- Closes the wheel side of a bearing housing on a rail cart, where the shaft passes through. It keeps grease in and grit out.
- Datum: the housing's machined face.
- The housing bore is 125 mm, with six M10 threads on a 160 mm circle.
- The bearing's outer ring lies 24.5 mm inside the face. In half the housings a 3 mm ring lies against it, and the bearing must then have no more than about 0.5 mm of float on this side. In the others it needs about 3.5 mm.
- The shaft's running surface is 80 mm. The seal is a standard 80 × 100 × 10.
- Side thrust from the wheel: about 3 kN.
- A girder stands 50 mm from the face.
- 960 a year.

At 960 a year a sand-cast iron blank is cheap, and turning gives the faces that matter. The thrust is only 0.5 kN a screw, so a flange 190 across and 10 thick is ample, and it leaves most of the 50 mm free.

A spigot centres the cover in the 125 bore and reaches 21 mm in. That stops 3.5 mm short of the bearing, or 0.5 mm where the 3 mm ring is fitted, so one cover suits both cases.

The seal is pressed in from the bearing side, into a 100 mm bore, against a 5 mm lip left at the outer face. The lip's hole is 82 mm, 1 mm clear of the shaft all round, and shields the seal from grit. Behind the seal the bore opens to 112 and leaves room for grease.

CAD program (CadQuery, mm):

```python
"""Seal cover."""

import cadquery as cq

BEARING_OD = 125
SEAL_LAND_D = 80
LEAD_IN = 1
COVER_D = 190
COVER_T = 10
COVER_PCD = 160
COVER_BOLTS = 6
SPIGOT_D = BEARING_OD - 0.06
SPIGOT_L = 21
SPIGOT_BORE = 112
COVER_LIP = 5
WHEEL_SEAL = (SEAL_LAND_D, 100, 10)
CLEAR = {4: 4.5, 5: 5.5, 6: 6.6, 8: 9, 10: 11, 16: 17.5, 20: 22}


def turned(profile):
    """A half section of (radius, z) corners, revolved about z."""
    return cq.Workplane("XZ").polyline(profile).close().revolve(360, (0, 0), (0, 1))


def cover_blank():
    """The flange stands on z = 0; the spigot points to -z and stops the bearing's outer ring."""
    return (
        cq.Workplane("XY")
        .circle(COVER_D / 2)
        .extrude(COVER_T)
        .union(cq.Workplane("XY").circle(SPIGOT_D / 2).extrude(-SPIGOT_L))
        .faces("<Z or >Z")
        .edges()
        .chamfer(LEAD_IN)
        .faces(">Z")
        .workplane(origin=(0, 0, COVER_T))
        .polarArray(COVER_PCD / 2, 0, 360, COVER_BOLTS)
        .hole(CLEAR[10])
    )


SEAL_SEAT_FROM = -8  # behind it the bore widens, to hold grease
seal = WHEEL_SEAL

shaft, bore, _ = seal
cover = (
    cover_blank()
    .cut(turned([(0, -SPIGOT_L), (SPIGOT_BORE / 2, -SPIGOT_L), (SPIGOT_BORE / 2, SEAL_SEAT_FROM), (bore / 2 + LEAD_IN, SEAL_SEAT_FROM),
                 (bore / 2, SEAL_SEAT_FROM + LEAD_IN), (bore / 2, COVER_T - COVER_LIP), (0, COVER_T - COVER_LIP)]))
    .faces(">Z")
    .workplane(origin=(0, 0, COVER_T))
    .hole(shaft + 2)
)

result = cover
```
